Each arm of a spraying drone folds about this part. It also carries the squeeze that gives the fold its drag.

Positions run along its axis. Zero is the outer face of the near friction lining; minus goes into the arm.

- Near cheek: 12 mm bore from +0.5 to +7.5. Its outer 2.5 mm is a recess 17 mm long and 12.15 mm wide.
- Arm knuckle: 6 mm bore, −1.5 to −20, with a 1.5 mm lining on each side.
- Far cheek: 6 mm bore, −21.5 to −28.5.
- Beyond it: a 1 mm washer, disc springs 2.2 mm high when pressed, and an M6 locknut up to 8 mm high.
- The springs pull 1,950 N through linings, knuckle and far cheek, without bending the near cheek.
- The arm loads it crosswise with 1.3 kN.
- It mustn't turn with the arm.
- Wet and outdoors; 1,200 a year.

A pin that is squeezed, turned upon and wetted wants a hard, smooth, stainless surface. I turn it from 420 stainless, mill the head, harden it to 44 HRC and grind the bearing diameters.

The squeeze must bypass the near cheek. So the pin steps from a 5.97 mm shank to an 11.97 mm journal, and the step itself presses on the lining. The journal slides in the cheek's 12 mm bore. It is 6 mm long, which keeps the head 1 mm off the recess floor, so the cheek isn't pulled in.

A dead sharp inside corner between shank and step could crack in hardening, and a grinding wheel can't reach into one. So the shank has a groove against the step, 1.2 mm wide and 0.2 mm deep, with 0.2 mm radii at its bottom. Its far end slopes out to the shank at 45°. It lies within the lining, so it costs no bearing length, and its 24 mm² carry the springs' pull at 80 MPa.

The head is 15 mm long and 12 mm across two flats. The flats lie in the recess and stop the pin from turning, also while the nut is tightened.

The M6 thread starts at −29, just outside the far cheek, so no thread bears in a bore. It ends at −40, past the locknut. The springs put 1,950 N / 20 mm² = 97 MPa in it. The crosswise 1.3 kN, shared by two sections, adds 23 MPa of shear in the shank's 28 mm² and 27 MPa in the groove's 24 mm². It also bends the shank, and that is the largest stress outside the groove. Half the load acts on a lever of half a cheek, a lining and a quarter of the knuckle: 650 N × 9.6 mm / 21 mm³ = about 300 MPa. With 70 MPa of pull in the shank that makes 370 MPa, about a third of what this steel yields at when hardened to 44 HRC. At the groove the lever is shorter, from the middle of the journal's bearing to the groove's far end: 650 N × 4 mm / 17 mm³ = about 150 MPa, or 230 MPa with the pull. The groove's small radii can raise that up to threefold at the surface, to about 700 MPa, which is still below yield.

CAD program (FreeCAD, mm):

```python
"""Pivot pin."""

import FreeCAD as App
import Part
from FreeCAD import Vector

EDGE = 0.5  # lead-in chamfer
PIN_D = 6
PIN_PLAY = 0.03
PIN_SHANK = 29
PIN_L = 40
PIN_JOURNAL = 12
PIN_JOURNAL_L = 6
PIN_HEAD, PIN_HEAD_H = 15, 3  # its flats lie in a recess of the cheek
GROOVE_W, GROOVE_DEPTH, GROOVE_R = 1.2, 0.2, 0.2  # against the step, for the grinding wheel; a sharp corner could crack in hardening


def half_section(points):
    corners = [Vector(x, 0, z) for x, z in points]
    return Part.Face(Part.makePolygon(corners + corners[:1]))


r, screw, journal, head, top = (PIN_D - PIN_PLAY) / 2, PIN_D / 2, (PIN_JOURNAL - PIN_PLAY) / 2, PIN_HEAD / 2, PIN_JOURNAL_L + PIN_HEAD_H
neck = r - GROOVE_DEPTH

# hardened and ground
pin = half_section([(0, -PIN_L), (screw - EDGE, -PIN_L), (screw, EDGE - PIN_L), (screw, -PIN_SHANK), (r, -PIN_SHANK), (r, -GROOVE_W), (neck, GROOVE_DEPTH - GROOVE_W), (neck, 0), (journal - 0.3, 0), (journal, 0.3),
                    (journal, PIN_JOURNAL_L), (head, PIN_JOURNAL_L), (head, top - EDGE), (head - EDGE, top), (0, top)]).revolve(Vector(0, 0, 0), Vector(0, 0, 1), 360)
pin = pin.makeFillet(GROOVE_R, [e for e in pin.Edges if isinstance(e.Curve, Part.Circle) and abs(e.Curve.Radius - neck) < 0.01])
for y in (-PIN_JOURNAL / 2 - PIN_HEAD, PIN_JOURNAL / 2):
    pin = pin.cut(Part.makeBox(PIN_HEAD, PIN_HEAD, PIN_HEAD_H, Vector(-head, y, PIN_JOURNAL_L)))

result = pin
Part.show(result)
```
